Each jaw of this air gripper is also a cylinder, sliding 40 mm over a fixed piston. Heights are from the deck, lengths from the jaw's inner end.

- Deck: T-slot with a 16 mm neck, 2.5 mm lips, 22 mm inside, 5.5 mm deep. It ends 27.5 mm from the jaw's inner end when the jaw is open, and 67.5 mm from it when shut.
- Piston: 4 mm thick, sealed for a 16 mm bore, 12 mm up; its inner face is 3 mm in when the jaw is open.
- A 3 mm tube brings closing air, 0.4 mm below the deck, and reaches 44 mm in when shut.
- The outer end cap takes 5.7 mm of length, with the 18 x 1 mm circlip that holds it.
- Rod cap: closes the inner end with an O-ring of 1 mm cord and four M2.5 screws, 9 mm to either side of the bore's axis and 8 mm above and below it.
- Rack: hangs under the tongue on one M2.5 shoulder screw, 7 mm in and 4.2 mm off the middle.
- Switch magnet, 4 mm wide and 2 mm thick, under the tongue and 6 mm off the middle: 44 mm in on one jaw, away from the rack's side; 20 mm in on the other, on the rack's side.
- Finger holder: seats 35.5 mm up; two M4 screws in the outer end, 15 mm apart and 30.5 mm up, and one from above, 9 mm from that end.
- A fixed cover, 26.5 mm wide and 24 mm high inside, lies over the inner 38 mm when shut.

Loads: 6 bar, and 60 N along the travel 145 mm up. 400 a year.

Bore, slide and screw seats must stay true to each other, so the jaw is milled from one block of 7075-T6, then honed and hard anodised.

The length adds up as 3 mm to the piston, 4 mm of piston, 40 mm of stroke, 0.3 mm of clearance and 5.7 mm for the end cap: 53 mm. The body is 25.6 mm wide and 23.5 mm high under the cover. It begins to widen 1.5 mm before the cover's end, and reaches 28 mm beyond it.

The tongue is 50 mm long, nearly the whole jaw, because the 60 N acts far above the deck and a short tongue would drag. All of it is in the slot once the jaw has closed 22.5 mm; wide open, only 27.5 mm is, and the same load then presses nearly twice as hard on the lips. The tongue also holds the air gallery, 4 mm in diameter and 45 mm long, so the tube never bottoms. A 1.2 mm duct leads from there into the bore.

The outer mouth is 18 mm wide with a 30° cone, so that piston and cap seals enter uncut. The lug has 6 mm seats for locating sleeves.

The model, in build123d:

```python
"""Jaw."""

import math
from build123d import *

LEAD = 0.3  # lead-in chamfers
SEAL_LEAD = 30  # degrees, of the cones that O-rings are pushed through
PLAY = 0.05  # on each running face
TAP_DRILL = {2.5: 2.05, 3: 2.5, 4: 3.3, 5: 4.2}
SEAT_D = 6
SEAT_DEPTH = 2.5
MOUNT_THREAD, MOUNT_DRILL = 11, 13  # depths of the blind M4 holes
HOUSING_W = 28
NECK_W = 16
LIP_T = 2.5
JAW_L, JAW_W, JAW_H = 53, 25.6, 23.5
HEAD_X, HEAD_BLEND = 36.5, 6.5
LUG_L, LUG_W, LUG_TOP, LUG_FILLET = 13.5, 24, 35.5, 1.5
LUG_PITCH, LUG_SCREW_Z = 15, 30.5
LUG_CHAMFER = 1.5  # on the outer edge, for the fillet in the holder base
LUG_TOP_SCREW = 9  # from the outer face: a third M4, in the lug's top, ties the holder down against the grip's moment
TONGUE_L, TONGUE_W, TONGUE_DEPTH, TONGUE_LEAD = 50, 21.4, 5.3, 0.6
BORE_D, BORE_Z = 16, 12
END_D, END_DEPTH, END_LEAD = 18, 3, 0.4  # the mouth is wider than the O-rings that pass it, so they clear the circlip's groove
CLIP_GROOVE_D = 19
CLIP_GROOVE_W = 1.1
GLAND_W, CAP_GLAND_D = 1.3, 17.6  # for O-rings of 1 mm cord
TUBE_GLAND_D, TUBE_GLAND_W, TUBE_GLAND_LEAD = 5, 1.5, 0.2
BACKUP_T = 0.6
GALLERY_D, GALLERY_L, GALLERY_Z = 4, 45, -0.4  # closing air
DUCT_D, DUCT_X = 1.2, 2.9  # from the gallery to the rod side, short of the piston seal's way
PLUG_HOLE = 2.47
PLUG_DEPTH = 2.5
PLUG_DRILL = 2.35
PLUG_DRILL_DEPTH = 3.1
CAP_SCREW_Y, CAP_SCREW_Z = 9, 8
SMALL_THREAD, SMALL_DRILL = 6.3, 7.3  # depths of the M2.5 holes
RACK_SCREW_X, RACK_SCREW_Y = 7, 4.2
MAGNET_HOLE = 4.2
MAGNET_DEPTH = 2.2
MAGNET_SEATS = [(44, -6), (20, 6)]  # each jaw has both and fills one: a magnet in the first tells gripped or shut, in the second open
CAM_HOLE_D, CAM_HOLE_DEPTH, CAM_HOLES = 2, 2.5, [(10, 2.5), (23, 12.5)]  # two small blind holes in the flank
END_CAP_T = 0.8
END_SPIGOT_L = 2.7
CENTRED_UP = (Align.CENTER, Align.CENTER, Align.MIN)
FROM_X_UP = (Align.MIN, Align.CENTER, Align.MIN)
CAP_SCREWS = [(y * CAP_SCREW_Y, z * CAP_SCREW_Z) for y in (-1, 1) for z in (-1, 1)]
LUG_SCREWS = [y * LUG_PITCH / 2 for y in (-1, 1)]
PLUG_SEAT = [(PLUG_HOLE, PLUG_DEPTH), (PLUG_DRILL, PLUG_DRILL_DEPTH)]
SLEEVED_M4 = [(SEAT_D, SEAT_DEPTH), (4, MOUNT_THREAD), (TAP_DRILL[4], MOUNT_DRILL)]


def facing(origin, normal):
    """A place whose z axis points along the normal."""
    return Plane(origin, z_dir=normal).location


def turned(*profile):
    """A solid of revolution about z from (radius, z) corners."""
    with BuildPart() as solid:
        with BuildSketch(Plane.XZ):
            with BuildLine():
                Polyline(*profile, close=True)
            make_face()
        revolve(axis=Axis.Z)
    return solid.part


def stepped_hole(*steps, lead=LEAD, angle=45):
    """The room of a hole that runs down from z = 0 in steps of (diameter, depth), with its lead-in."""
    radius, top = steps[0][0] / 2, -lead / math.tan(math.radians(angle))
    profile = [(0, 0), (radius + lead, 0)] if lead else [(0, 0)]
    for diameter, depth in steps:
        profile += [(diameter / 2, top), (diameter / 2, -depth)]
        top = -depth
    return turned(*profile, (0, top))


def tapped_hole(size, thread, drill):
    return stepped_hole((size, thread), (TAP_DRILL[size], drill), lead=0)


HEAD_RUN = math.sqrt(HEAD_BLEND ** 2 - (HEAD_BLEND - (HOUSING_W - JAW_W) / 2) ** 2)

with BuildPart() as jaw:
    with BuildSketch(Plane.XY.offset(PLAY)):
        with BuildLine():
            flank = Polyline((0, 0), (0, JAW_W / 2), (HEAD_X, JAW_W / 2))
            blend = TangentArc(flank @ 1, (HEAD_X + HEAD_RUN, HOUSING_W / 2), tangent=(1, 0))
            Polyline(blend @ 1, (JAW_L, HOUSING_W / 2), (JAW_L, 0))
            mirror(about=Plane.XZ)
        make_face()
    extrude(amount=JAW_H - PLAY)
    # Lug for the holder
    with BuildSketch(Plane.YZ.offset(JAW_L)) as lug:
        with Locations((0, JAW_H)):
            Rectangle(LUG_W, LUG_TOP - JAW_H, align=(Align.CENTER, Align.MIN))
            Rectangle(HOUSING_W, LUG_FILLET, align=(Align.CENTER, Align.MAX))
        fillet([v for v in lug.vertices().group_by(Axis.Y)[1] if abs(v.X) < HOUSING_W / 2], LUG_FILLET)
        Rectangle(LUG_W + 2 * LUG_FILLET, 2 * LUG_TOP, mode=Mode.INTERSECT)
        Rectangle(HOUSING_W, 2 * JAW_H, mode=Mode.SUBTRACT)
    extrude(amount=-LUG_L)
    chamfer(jaw.edges().filter_by(Axis.Y).group_by(Axis.Z)[-1].sort_by(Axis.X)[-1], LUG_CHAMFER)
    # T-shaped tongue
    with BuildSketch(Plane.XY.offset(-TONGUE_DEPTH)) as tee:
        Rectangle(TONGUE_L, TONGUE_W, align=(Align.MIN, Align.CENTER))
        chamfer(tee.vertices(), TONGUE_LEAD)
    extrude(amount=TONGUE_DEPTH - LIP_T - PLAY)
    with Locations((0, 0, -LIP_T - PLAY)):
        Box(TONGUE_L, NECK_W - 2 * PLAY, LIP_T + 2 * PLAY, align=FROM_X_UP)
    # Cylinder, from both ends
    with Locations(facing((0, 0, BORE_Z), (-1, 0, 0))):
        add(stepped_hole((CAP_GLAND_D, GLAND_W), (BORE_D, JAW_L), lead=0), mode=Mode.SUBTRACT)
    with Locations(facing((GLAND_W, 0, BORE_Z), (-1, 0, 0))):
        add(stepped_hole((BORE_D, GLAND_W)), mode=Mode.SUBTRACT)
    with Locations(facing((JAW_L, 0, BORE_Z), (1, 0, 0))):
        add(stepped_hole((END_D, END_DEPTH)), mode=Mode.SUBTRACT)
    with Locations(facing((JAW_L - END_DEPTH, 0, BORE_Z), (1, 0, 0))):
        add(stepped_hole((BORE_D, END_SPIGOT_L), lead=END_LEAD, angle=SEAL_LEAD), mode=Mode.SUBTRACT)
    with Locations(facing((JAW_L - END_DEPTH + END_CAP_T, 0, BORE_Z), (1, 0, 0))):
        Cylinder(CLIP_GROOVE_D / 2, CLIP_GROOVE_W, align=CENTRED_UP, mode=Mode.SUBTRACT)
    with Locations(*[facing((0, y, BORE_Z + z), (-1, 0, 0)) for y, z in CAP_SCREWS]):
        add(tapped_hole(2.5, SMALL_THREAD, SMALL_DRILL), mode=Mode.SUBTRACT)
    # Way of the closing air
    with Locations(facing((0, 0, GALLERY_Z), (-1, 0, 0))):
        add(stepped_hole((TUBE_GLAND_D, TUBE_GLAND_W + BACKUP_T), (GALLERY_D, GALLERY_L), lead=TUBE_GLAND_LEAD, angle=SEAL_LEAD), mode=Mode.SUBTRACT)
    with Locations(facing((DUCT_X, 0, -TONGUE_DEPTH), (0, 0, -1))):
        add(stepped_hole(*PLUG_SEAT, (DUCT_D, TONGUE_DEPTH + BORE_Z), lead=0), mode=Mode.SUBTRACT)
    # Rack and magnet
    with Locations(facing((RACK_SCREW_X, RACK_SCREW_Y, -TONGUE_DEPTH), (0, 0, -1))):
        add(tapped_hole(2.5, SMALL_THREAD, SMALL_DRILL), mode=Mode.SUBTRACT)
    with Locations(*[facing((x, y, -TONGUE_DEPTH), (0, 0, -1)) for x, y in MAGNET_SEATS]):
        add(stepped_hole((MAGNET_HOLE, MAGNET_DEPTH), lead=0), mode=Mode.SUBTRACT)
    with Locations(*[facing((JAW_L, y, LUG_SCREW_Z), (1, 0, 0)) for y in LUG_SCREWS]):
        add(stepped_hole((SEAT_D, SEAT_DEPTH), (4, LUG_L)), mode=Mode.SUBTRACT)
    with Locations((JAW_L - LUG_TOP_SCREW, 0, LUG_TOP)):
        add(stepped_hole(*SLEEVED_M4), mode=Mode.SUBTRACT)
    with Locations(*[facing((x, -JAW_W / 2, z), (0, -1, 0)) for x, z in CAM_HOLES]):
        Hole(CAM_HOLE_D / 2, CAM_HOLE_DEPTH)

result = jaw.part
```
